- Carries one pair of legs across a walking robot's segment, and takes its drive through a slipping clutch.
- Positions in mm from the middle, toward the right leg.
- Worm wheel: bore 5.5, from -3 to 3; free to turn on the axle.
- Clutch dog: slides on the axle and turns it, 5.03 mm hexagon bore, from -3.1 to -7.1. It backs off by 0.9 mm when it slips.
- Clutch spring: from -7.1 to -18.1; presses the dog against the wheel with up to 15 N; spring and wheel each need a support at their outer end.
- Bushes: 5 mm bore, flange faces at ±24.
- Leg hubs: from ±29.5 outward, on a bore with three flats; each must fit one way round only. The middle flat of both faces the side where the timing pin enters; the legs then stand half a turn apart.
- A 2 mm shop pin must hold the axle at 15 for timing.
- Load: 0.1 N m; up to 4 N on a foot, 93 from the middle.
- Yearly: 80.

The dog's hexagon points to 5 mm hexagon bar, here in 303 stainless for clean turning and threads. Journals of 4.96 mm run in the bushes, and shoulders at ±23.7 leave 0.3 mm of play at each end.

From -3 to the right shoulder the corners are turned down to 5.46 mm, a running seat for the wheel. Left of that the full hexagon stays, so the dog can slide but not turn. Two E-clips in 4 mm grooves shut wheel, dog and spring in as one pack, so the spring's force never reaches the bushes.

From ±29.5 to the ends at ±36.5, three flats of a 3.6 mm square key the hubs. An M2 thread in each end takes a hub's screw. At the flats' root a foot load of 4 N bends the axle with 4 × 63.5 = 254 N mm, which is about 40 MPa at a corner.

The timing hole is 2.05 mm wide. It is drilled in a jig that takes the end flats, so pin and legs agree.

CAD program (OpenSCAD, mm):

```openscad
// Leg axle.

$fn = 96;

FIT = 0.2;
CHEEK_Y = 25;
WHEEL_W = 6;
WHEEL_BORE = 5.5;
TIMING_Y = 15;
TIMING_D = 2.05;
TIMING_DEPTH = 3;
DOG_D = 10;
DOG_T = 4;
DOG_GAP = 0.1;
COIL_L = 11;
DOG_Z = -WHEEL_W / 2 - DOG_GAP;  // along the axle, toward the right
COIL_Z = DOG_Z - DOG_T - COIL_L;
END_PLAY = 0.3;
END_CHAMFER = 0.3;
AXLE_HEX = 5;
AXLE_END = 36.5;
AXLE_FLATS = 3.6;
AXLE_THREAD_L = 5.5;
RUN = 0.04;  // running clearance, off the journals
AXLE_BUSH = [5, 7, 5, 11, 1];
AXLE_SHOULDER = CHEEK_Y - AXLE_BUSH[4] - END_PLAY;
AXLE_CLIP = [4, 9, 0.7];  // groove, outside, thickness
CLIP_PLAY = 0.05;
AXLE_GROOVES = [for (z = [COIL_Z - AXLE_CLIP[2], WHEEL_W / 2]) z - CLIP_PLAY / 2];  // behind the clutch's spring and the wheel
HUB_IN = 29.5;
HUB_SCREW_D = 2;
eps = 0.01;

module post(d, z0, z1) {
    translate([0, 0, z0]) cylinder(d = d, h = z1 - z0);
}

module ring(outside, inside, z0, z1) {
    difference() {
        post(outside, z0, z1);
        post(inside, z0 - eps, z1 + eps);
    }
}

module two_flats(d, across) {
    intersection() {
        circle(d = d);
        square([across, d + 1], center = true);
    }
}

module hexagon(across) {
    circle(d = across / cos(30), $fn = 6);
}

// Hexagon bar along z, turned to a journal from each shoulder to its end.
module hex_shaft(across, shoulder, end) {
    journal = across - RUN;
    translate([0, 0, -shoulder])
        linear_extrude(height = 2 * shoulder) hexagon(across);
    hull() {
        post(journal, -end + END_CHAMFER, end - END_CHAMFER);
        post(journal - 2 * END_CHAMFER, -end, end);
    }
}

module clip_grooves(starts, clip) {
    for (z = starts)
        ring(clip[1], clip[0], z, z + clip[2] + CLIP_PLAY);
}

// Three flats, so that a hub goes on only one way round.
module hub_key(d, across) {
    difference() {
        two_flats(d, across);
        translate([-d / 2, across / 2]) square(d);
    }
}

difference() {
    hex_shaft(AXLE_HEX, AXLE_SHOULDER, AXLE_END);

    // the corners are turned to the wheel's seat
    ring(DOG_D, WHEEL_BORE - RUN, -WHEEL_W / 2, AXLE_SHOULDER + eps);

    clip_grooves(AXLE_GROOVES, AXLE_CLIP);

    for (side = [0, 1]) mirror([0, 0, side]) {
        translate([0, 0, HUB_IN])
            linear_extrude(height = AXLE_END - HUB_IN + eps)
                difference() {
                    circle(AXLE_HEX);
                    hub_key(AXLE_HEX + FIT, AXLE_FLATS);
                }
        post(HUB_SCREW_D, AXLE_END - AXLE_THREAD_L, AXLE_END + eps);  // M2
    }

    // for the timing pin
    translate([0, AXLE_HEX / 2 - TIMING_DEPTH, TIMING_Y])
        rotate([-90, 0, 0])
            cylinder(d = TIMING_D, h = TIMING_DEPTH + eps);
}
```
